- Job: holds the sockets where a heavy robot's motor and data cables plug into its base.
- Datum: midway between two M8 threads, 144 mm apart, in the top of a flat cast pad. Up is z, outward is y.
- Socket plane: upright, at y = 42.
- Two power sockets, centred at z = 232 and 287. Each needs an opening of 112 × 36 and M4 threads at ±65 across and ±16 up.
- Data socket: thread M20 × 1.5 at x = −40, z = 177. Earth screw: M6 at x = 45, z = 177, with a nut behind.
- A guard drum stands at least 70 mm outward of the datum. Its window is 170 wide, from z = 152 to 321.
- Load: a careless push of 150 N on the upper plug.
- Indoors, dusty, sometimes wet. 1,500 a year.

The sockets stand well above the only fixing, so the part is an angle: a 64 mm foot on the pad and an upright 322 mm high. One blank of 4 mm S235, laser cut and bent once, gives both. The laser cuts the socket openings, and the threads are tapped straight into the sheet.

The width of 180 mm leaves material beside the 112 mm openings for the M4 threads, and fills the drum's window from side to side.

The push bends the sheet most at the foot: 150 N × 283 mm over 180 × 4²/6 = 480 mm³ gives 88 MPa, well under the 235 MPa yield. The upper plug does give way by about 7.5 mm: 5.6 from the upright, and the rest from the foot, which bends between its screws and the upright. I accept that, since nothing rigid touches it there. The bend has an inside radius of 4 mm, equal to the sheet. Two 9 mm holes in the foot take the M8 screws.

CAD program (CadQuery, mm):

```python
"""Connector panel. The origin is on the floor, in the middle of the robot's base; the brief's datum lies at (0, 350, 38)."""

import cadquery as cq


def corners(x, y):
    return [(x, y), (-x, y), (-x, -y), (x, -y)]


FLOOR_TOP = 30
PANEL_Y, PANEL_WIDE, PANEL_HIGH, PANEL_FOOT, PANEL_T = 392, 180, 360, 64, 4
MOTOR_SOCKET, MOTOR_SOCKET_Z, DATA_SOCKET, EARTH_STUD = (112, 36), (270, 325), (-40, 215), (45, 215)  # on the connector panel
PANEL_PAD = FLOOR_TOP + 8
BASE_PANEL = [(-72, PANEL_Y - 42), (72, PANEL_Y - 42)]
M8_CLEAR = 9
SOCKET_TAPS = [(x, z + dz) for z in MOTOR_SOCKET_Z for x, dz in corners(65, 16)]  # the lower for the motors of the robot's first three axes, the upper for those of its wrist
SOCKET_TAP_D, DATA_TAP_D, EARTH_TAP_D = 4, 20, 6

inner = PANEL_Y - PANEL_T
side = [
    (PANEL_Y - PANEL_FOOT, PANEL_PAD),
    (PANEL_Y, PANEL_PAD),
    (PANEL_Y, PANEL_HIGH),
    (inner, PANEL_HIGH),
    (inner, PANEL_PAD + PANEL_T),
    (PANEL_Y - PANEL_FOOT, PANEL_PAD + PANEL_T),
]
panel = (
    cq.Workplane("YZ", origin=(-PANEL_WIDE / 2, 0, 0))
    .polyline(side)
    .close()
    .extrude(PANEL_WIDE)
    .edges(cq.selectors.NearestToPointSelector((0, PANEL_Y, PANEL_PAD)))
    .fillet(2 * PANEL_T)
    .edges(cq.selectors.NearestToPointSelector((0, inner, PANEL_PAD + PANEL_T)))
    .fillet(PANEL_T)
)

face = cq.Workplane("XZ", origin=(0, PANEL_Y, 0))
sockets = (
    face.pushPoints([(0, z) for z in MOTOR_SOCKET_Z])
    .rect(*MOTOR_SOCKET)
    .extrude(PANEL_T)
    .edges("|Y")
    .fillet(3)
)
base_holes = (
    cq.Workplane("XY", origin=(0, 0, PANEL_PAD))
    .pushPoints(BASE_PANEL)
    .circle(M8_CLEAR / 2)
    .extrude(PANEL_T)
)
panel = panel.cut(sockets).cut(base_holes)

for points, d in ((SOCKET_TAPS, SOCKET_TAP_D), ([DATA_SOCKET], DATA_TAP_D), ([EARTH_STUD], EARTH_TAP_D)):
    panel = panel.cut(
        cq.Workplane("XZ", origin=(0, PANEL_Y, 0)).pushPoints(points).circle(d / 2).extrude(PANEL_T)
    )

result = panel
```
